A hand tool parts steel pipe by rolling free-turning wheels round it and pressing them deeper at each stroke. Design the wheel.

- It turns on a fixed, greased 9.95 mm pin.
- It sits in a milled pocket 20.00 mm wide, ±0.05. Side play must stay between 0.03 and 0.2 mm, since it decides how well the cuts line up.
- The pin's bosses in the casting are 21 mm across. The pocket clears a radius of 22.4 mm round the pin.
- Pipe walls are up to 7.1 mm and must be cut right through before a boss touches the pipe.
- Radial load is up to 5.8 kN, with knocks as the tool is rocked.
- Mud and rain; wheels are replaced when blunt.
- 8,000 a year.

A blunt edge still finishes a cut, while a chipped one scores the pipe. So I take 42CrMo4 at 54 HRC, tough rather than as hard as possible. The wheel is turned from bar, hardened, then ground in the bore, on the hub's ends and on the edge, and blackened.

At 43 mm across it stands 11 mm beyond the 21 mm bosses, so 3.9 mm is left when a 7.1 mm wall parts. The blade is 4.2 mm thick and tapers over its last 6 mm to a 37 degree edge with a 0.2 mm land, which can be ground without burning away to nothing.

The hub is 19 mm across and 19.90 mm wide, ground to ±0.01, which gives 0.04 to 0.16 mm of side play. That width also spreads the load: 5,800 / (9.95 x 18.9) = 31 MPa on the pin. A 2 mm fillet joins blade and hub, where side knocks bend the disc.

CAD program (FreeCAD, mm):

```python
"""Cutter wheel."""

import math

import FreeCAD as App
import Part
from FreeCAD import Vector

BREAK = 0.5
SLOT_W = 20  # width of the wheel's pocket
HUB_PLAY = 0.1
PIN_D = 10  # the wheel's bore; the pin itself is 9.95
WHEEL_D, BEVEL_D, BLADE_T, LAND = 43, 31, 4.2, 0.2
WHEEL_HUB_D, WHEEL_W, WHEEL_FILLET = 19, SLOT_W - HUB_PLAY, 2

fillet_start = Vector(WHEEL_HUB_D / 2 + WHEEL_FILLET, 0, BLADE_T / 2)
fillet_end = Vector(WHEEL_HUB_D / 2, 0, BLADE_T / 2 + WHEEL_FILLET)
fillet_mid = Vector(
    WHEEL_HUB_D / 2 + WHEEL_FILLET * (1 - math.sqrt(0.5)),
    0,
    BLADE_T / 2 + WHEEL_FILLET * (1 - math.sqrt(0.5)),
)

blade = Part.makePolygon([
    Vector(PIN_D / 2, 0, 0),
    Vector(WHEEL_D / 2, 0, 0),
    Vector(WHEEL_D / 2, 0, LAND / 2),
    Vector(BEVEL_D / 2, 0, BLADE_T / 2),
    fillet_start,
])
fillet = Part.Arc(fillet_start, fillet_mid, fillet_end).toShape()
hub = Part.makePolygon([
    fillet_end,
    Vector(WHEEL_HUB_D / 2, 0, WHEEL_W / 2 - BREAK),
    Vector(WHEEL_HUB_D / 2 - BREAK, 0, WHEEL_W / 2),
    Vector(PIN_D / 2 + BREAK, 0, WHEEL_W / 2),
    Vector(PIN_D / 2, 0, WHEEL_W / 2 - BREAK),
    Vector(PIN_D / 2, 0, 0),
])

profile = Part.Face(Part.Wire(blade.Edges + [fillet] + hub.Edges))
half = profile.revolve(Vector(0, 0, 0), Vector(0, 0, 1), 360)
wheel = half.fuse(half.mirror(Vector(0, 0, 0), Vector(0, 0, 1)))

result = wheel
Part.show(result)
```
